The front top of a patrol robot's welded steel shell carries a laser scanner and a light bar; 150 a year. Datum: the skin's inner face under the scanner's axis, x forward, z up. Its outline, along which the neighbouring panels meet it, has these corners (x, ±y): (−58, 132), (−60, 199), (−184, 275), (−108, 275), (31, 193) and (56, 146), all at z = 0, then (77, 107) at z = −10 and −116. On each side the edge from (−36, 233) round to (69, 122) is free: it roofs a head lamp, whose recess has walls that meet the underside at x = −36 and y = ±122. The front's lower edge is free too. The scanner weighs 0.33 kg, stands on top, and takes three M4 screws from below on an 80 mm circle, the first straight ahead, with its three 4 mm leads in the middle. The light bar's lens, 202 × 15 mm, shows through the front at z = −42, and M4 studs hold it at y = ±70, z = −60. Bumps reach three times gravity, and rain falls on it.

The seams and the head lamps fix the outline, so what remains is how to fill it. I use one sheet of 1.2 mm DC01 with two bends: a flat top, a narrow sloping brow and an upright front. Three separate plates would put two more welds just where water runs and where the finish shows most.

DC01 folds without cracking at an inside radius equal to its thickness, and it welds well to the panels around. The brow and front act as a flange that stiffens the top near the scanner, whose load in a bump is only 0.33 × 9.81 × 3 = 10 N.

The scanner's base covers its three 4.5 mm screw holes and the 20 mm hole for its leads, so no opening faces the sky. Water on the flat top would still creep under the base, so the scanner is bedded in sealant. The light bar's window is 0.3 mm larger than the lens all round, which leaves a thin joint to seal. Its two studs go into 4 mm holes below. All openings are cut in the flat, before bending.

The model, in CadQuery:

```python
"""Nose, drawn where it stands in the robot: the datum under the scanner's axis is at (438, 0, 454)."""

from math import atan2, cos, hypot, pi, sin, tan
import cadquery as cq

SKIN, TOP_Z, SIDE_Y = 1.2, 454, 275
SIDE_FRONT, CORNER, NOSE = (330, SIDE_Y), (469, 193), (515, 107)
NOSE_LOW, BROW_X, BROW_Z = 338, 494, 444
WING_TIP, WING_ROOT, BONNET = (254, SIDE_Y), (378, 199), (380, 132)
DECK_FRONT = (277, 148, 464)
LIGHT_BAR, LIGHT_BAR_Z, LIGHT_BAR_STUDS = (202, 15), 412, [(y, 394) for y in (-70, 70)]
LIDAR_X = 438
LIDAR_PCD = 80
CLEAR = {3: 3.4, 4: 4.5, 5: 5.5, 6: 6.6, 8: 9}
BEND_R = SKIN  # inside radius


def both_sides(points):
    """An outline from its left half."""
    return [*points, *[(p[0], -p[1]) for p in reversed(points)]]


def between(a, b, x):
    share = (x - a[0]) / (b[0] - a[0])
    return tuple(p + share * (q - p) for p, q in zip(a, b))


def bend(x, z, start, end, half_width):
    """A bend across the robot about (x, z), its angles measured from straight up towards the front."""
    def at(r, angle):
        return x + r * sin(angle), z + r * cos(angle)

    middle, outer = (start + end) / 2, BEND_R + SKIN
    return (
        cq.Workplane("XZ")
        .moveTo(*at(BEND_R, start))
        .threePointArc(at(BEND_R, middle), at(BEND_R, end))
        .lineTo(*at(outer, end))
        .threePointArc(at(outer, middle), at(outer, start))
        .close()
        .extrude(half_width, both=True)
    )


BROW = between(CORNER, NOSE, BROW_X)
BROW_RUN, BROW_DROP = NOSE[0] - BROW_X, TOP_Z - BROW_Z
BROW_LENGTH, BROW_TILT = hypot(BROW_RUN, BROW_DROP), atan2(BROW_DROP, BROW_RUN)

# Each flat stops where its bend starts, and the top clears the skin of the rising bonnet
BROW_BACK = BEND_R * tan(BROW_TILT / 2)
NOSE_BACK = BEND_R * tan((pi / 2 - BROW_TILT) / 2)
BONNET_BACK = SKIN * tan(atan2(DECK_FRONT[2] - TOP_Z, BONNET[0] - DECK_FRONT[0]) / 2)

top = (
    cq.Workplane("XY", origin=(0, 0, TOP_Z))
    .polyline(both_sides([
        between(WING_ROOT, BONNET, BONNET[0] + BONNET_BACK), WING_ROOT, WING_TIP,
        SIDE_FRONT, CORNER, between(CORNER, NOSE, BROW_X - BROW_BACK),
    ]))
    .close()
    .extrude(SKIN)
)

brow_side = (0, BROW[1]), (BROW_LENGTH, NOSE[1])
brow_rear = between(*brow_side, BROW_BACK)
brow_front = between(*brow_side, BROW_LENGTH - NOSE_BACK)
brow = (
    cq.Workplane(cq.Plane(
        origin=(BROW_X, 0, TOP_Z),
        xDir=(BROW_RUN, 0, -BROW_DROP),
        normal=(BROW_DROP, 0, BROW_RUN),
    ))
    .polyline(both_sides([brow_rear, brow_front]))
    .close()
    .extrude(SKIN)
)

front = (
    cq.Workplane("YZ", origin=(NOSE[0], 0, NOSE_LOW))
    .rect(2 * NOSE[1], 2 * (BROW_Z - NOSE_BACK - NOSE_LOW))
    .extrude(SKIN)
    .intersect(
        cq.Workplane("YZ", origin=(NOSE[0], 0, NOSE_LOW))
        .moveTo(-NOSE[1], 0)
        .lineTo(NOSE[1], 0)
        .lineTo(NOSE[1], BROW_Z - NOSE_BACK - NOSE_LOW)
        .lineTo(-NOSE[1], BROW_Z - NOSE_BACK - NOSE_LOW)
        .close()
        .extrude(SKIN)
    )
)

part = (
    top
    .union(bend(BROW_X - BROW_BACK, TOP_Z - BEND_R, 0, BROW_TILT, brow_rear[1]))
    .union(brow)
    .union(bend(NOSE[0] - BEND_R, BROW_Z - NOSE_BACK, BROW_TILT, pi / 2, NOSE[1]))
    .union(front)
)

lidar_holes = (
    cq.Workplane("XY", origin=(LIDAR_X, 0, TOP_Z))
    .circle(10)
    .polarArray(LIDAR_PCD / 2, 0, 360, 3)
    .circle(CLEAR[4] / 2)
    .extrude(SKIN)
)
light_bar = (
    cq.Workplane("YZ", origin=(NOSE[0], 0, LIGHT_BAR_Z))
    .rect(LIGHT_BAR[0] + 0.6, LIGHT_BAR[1] + 0.6)
    .extrude(SKIN)
    .edges("|X")
    .fillet(1)
)
studs = (
    cq.Workplane("YZ", origin=(NOSE[0], 0, 0))
    .pushPoints(LIGHT_BAR_STUDS)
    .circle(2)
    .extrude(SKIN)
)

result = part.cut(lidar_holes).cut(light_bar).cut(studs)
```
